- Passes a small motor's torque to the gear on a toy car's axle.
- Datum: the motor's front face, distances along its shaft.
- Shaft: smooth, 2.00 mm, ending at 9.5 mm. A fixed boss 6.1 mm across surrounds it up to 1.6 mm.
- Mating gear: acetal, 50 teeth, module 0.5, 20°, profile shift -0.3, tip 26.0 mm, root 23.3 mm. Its teeth lie from 5.25 to 7.75 mm and wander 0.4 mm each way.
- Ratio 5:1, at centres of 15.05 to 15.25 mm.
- A side wall, square to the shaft, starts at 16.7 mm.
- 3,600 rpm free; 3.5 N mm stalled. Runs dry, indoors.
- A child presses it on by hand and can't measure its position.
- Quantity: 10,000 a year.

The ratio sets 10 teeth. So few teeth are weak at the root, so a profile shift of +0.3 thickens them from 0.79 to 0.89 mm at the pitch circle. The root circle of 3.7 mm leaves 0.8 mm of wall around the bore, and 0.2 mm to the gear's tips at the closest centres.

Acetal can run here without grease, though the gear is acetal too. That pair wears faster than acetal on nylon or steel, but the teeth press with only 1.5 N at stall. Moulding makes teeth and bore together.

The bore is 5 mm deep and ends in a shoulder, with a 1.2 mm hole beyond. When the shaft's end meets the shoulder, the inner face sits at 4.5 mm, clear of the motor's boss. The teeth then run from 4.5 to 12.5 mm and cover the gear throughout its wander.

The bore guides the shaft at 2.08 mm. Three crush ribs, 1.8 mm long, grip it at the end. The push is estimated at 32 N, which at 1 mm radius holds 32 N mm against a stall of 3.5.

CAD program (CadQuery, mm):

```python
"""Pinion.

z = 0 is its inner face, 4.5 mm from the motor's front face, and z runs away from the motor.
PINION_Y and MOTOR_Y are places across the car, where the shaft points to -y.
"""

import math
import cadquery as cq

GUIDE_BORE = 2.08
BORE_CHAMFER = 0.3
RIBS = 3
RIB_CREST_D = 1.92  # the circle that the crests lie on
RIB_W = 0.25
RIB_RAMP = (0.1, 0.4)  # rise and length of a rib's lead-in
PINION_RIB_L = 1.8
MODULE = 0.5
PRESSURE_ANGLE = 20
PINION_TEETH = 10
SHIFT = 0.3  # out on the pinion and in on the gear
PINION_DEPTH = (1, 1.6)  # addendum and dedendum, in modules
TOOTH_ROOT = 0.15  # least height of the rounding at the bottom of each gap; here it rises 0.5, to the base circle
PINION_W = 8
PINION_Y = -11  # its inner face
PINION_VENT = 1.2  # beyond the shoulder that the shaft's end stops on
SHAFT_OUT = 9.5
MOTOR_Y = -6.5  # the can's front


def crush_ribs(length):
    """The ribs of a push fit stand on z = 0, and the shaft comes down on their ramps."""
    crest, root = RIB_CREST_D / 2, GUIDE_BORE / 2 + BORE_CHAMFER
    bars = cq.Workplane("XY").polarArray(crest, 0, 360, RIBS).rect(crest, RIB_W).extrude(2 * length)
    return (
        cq.Workplane("XZ")
        .polyline([(crest, 0), (root, 0), (root, length + RIB_RAMP[1]), (crest + RIB_RAMP[0], length + RIB_RAMP[1]), (crest, length)])
        .close()
        .revolve(360, (0, 0, 0), (0, 1, 0))
        .intersect(bars)
    )


def toothed(teeth, shift, depth):
    """The outline of an involute spur gear, with a tooth on +x."""
    alpha, pitch = math.radians(PRESSURE_ANGLE), MODULE * teeth / 2
    base, tip, root = pitch * math.cos(alpha), pitch + MODULE * (depth[0] + shift), pitch - MODULE * (depth[1] - shift)
    thick = MODULE * (math.pi / 2 + 2 * shift * math.tan(alpha))
    foot = max(base, root + TOOTH_ROOT)
    middle = (foot + tip) / 2

    def flank(radius, side, tooth):
        roll = math.acos(min(base / radius, 1))
        angle = 2 * math.pi * tooth / teeth + side * (thick / (2 * pitch) + math.tan(alpha) - alpha - math.tan(roll) + roll)
        return radius * math.cos(angle), radius * math.sin(angle)

    gear = cq.Workplane("XY").moveTo(*flank(foot, -1, 0))
    for k in range(teeth):
        gear = (
            gear.threePointArc(flank(middle, -1, k), flank(tip, -1, k))
            .lineTo(*flank(tip, 1, k))
            .threePointArc(flank(middle, 1, k), flank(foot, 1, k))
            .threePointArc(flank(root, 0, k + 0.5), flank(foot, -1, (k + 1) % teeth))
        )
    return gear.close()


seat = PINION_Y - (MOTOR_Y - SHAFT_OUT)
bore = (
    cq.Workplane("XZ")
    .polyline([
        (0, 0),
        (GUIDE_BORE / 2 + BORE_CHAMFER, 0),
        (GUIDE_BORE / 2, BORE_CHAMFER),
        (GUIDE_BORE / 2, seat),
        (PINION_VENT / 2, seat),
        (PINION_VENT / 2, PINION_W),
        (0, PINION_W),
    ])
    .close()
    .revolve(360, (0, 0, 0), (0, 1, 0))
)
ribs = crush_ribs(PINION_RIB_L).rotate((0, 0, 0), (1, 0, 0), 180).translate((0, 0, seat))

result = toothed(PINION_TEETH, SHIFT, PINION_DEPTH).extrude(PINION_W).cut(bore).union(ribs)
```
